Two cable bundles loop from the robot's turret to its moving arm, and the loop needs a fixed point beside the shoulder. Design the support for a bought twin clamp.

Start from two M8 threads, 36 mm apart fore and aft, in a level pad on the turret. The clamp's base stands upright and faces outward, with its centre 56 mm above the pad and midway between the threads fore and aft. The bundles rise forward at 28° to the level. The clamp's two M6 screws are 50 mm apart, square to the bundles, and the outer bundle's centre is 44 mm off its base.

From 85 mm above the pad upward a plate on the arm swings past, its outer face 141 mm outboard of the threads. Stay outside it there. Take 200 N in any direction at the outer bundle. We build 800 robots a year.

The clamp has to stand outside the swinging plate, while the screws are well inside it. A low foot that reaches out beneath the plate, with an upright at its end, does this in one bend. I use 6 mm S235 sheet, laser-cut, bent and powder-coated.

The upright's inner face is at 144 mm, 3 mm clear of the plate, and its outer face at 150 mm carries the clamp. It is 92 mm high, enough for the tilted clamp. Two M6 threads in the sheet lie on a line 62° from the level, so the bundles leave at 28°.

The outer bundle is 194 mm from the screws. A vertical pull of 200 N there gives 39 N m at the foot's holes, where 76 − 18 = 58 mm of width remains: 38,800 / 348 = 111 MPa, under half of yield. The foot runs 14 mm past its two 9 mm holes.

The part in CadQuery (millimetres):

```python
"""Shoulder bracket."""

import cadquery as cq

CLEAR = {8: 9}


def bend_radius(thick):
    return thick * (1 if thick < 6 else 1.25)


BRACKET = 6
FOOT_HOLES = [(-18, 0), (18, 0)]
CLAMP_HOLES = [(-25, 0), (25, 0)]
OUTRIGGER_REACH, OUTRIGGER_Z, OUTRIGGER_TILT = 150, 56, 62  # the plate on the arm swings past inside the upright, whose outer face is at OUTRIGGER_REACH

inner = bend_radius(BRACKET)
outer = inner + BRACKET
top = OUTRIGGER_Z + 36

piece = (
    cq.Workplane("YZ")
    .moveTo(-OUTRIGGER_REACH, top)
    .lineTo(-OUTRIGGER_REACH, outer)
    .tangentArcPoint((-OUTRIGGER_REACH + outer, 0), relative=False)
    .lineTo(14, 0)
    .lineTo(14, BRACKET)
    .lineTo(-OUTRIGGER_REACH + outer, BRACKET)
    .tangentArcPoint((-OUTRIGGER_REACH + BRACKET, outer), relative=False)
    .lineTo(-OUTRIGGER_REACH + BRACKET, top)
    .close()
    .extrude(38, both=True)
)

foot_cut = cq.Workplane("XY").pushPoints(FOOT_HOLES).circle(CLEAR[8] / 2).extrude(BRACKET)
outrigger_threads = (
    cq.Workplane("XZ", origin=(0, -OUTRIGGER_REACH, OUTRIGGER_Z))
    .transformed(rotate=(0, 0, -OUTRIGGER_TILT))
    .pushPoints(CLAMP_HOLES)
    .circle(6 / 2)
    .extrude(-BRACKET)
)

result = piece.cut(foot_cut).cut(outrigger_threads)
```
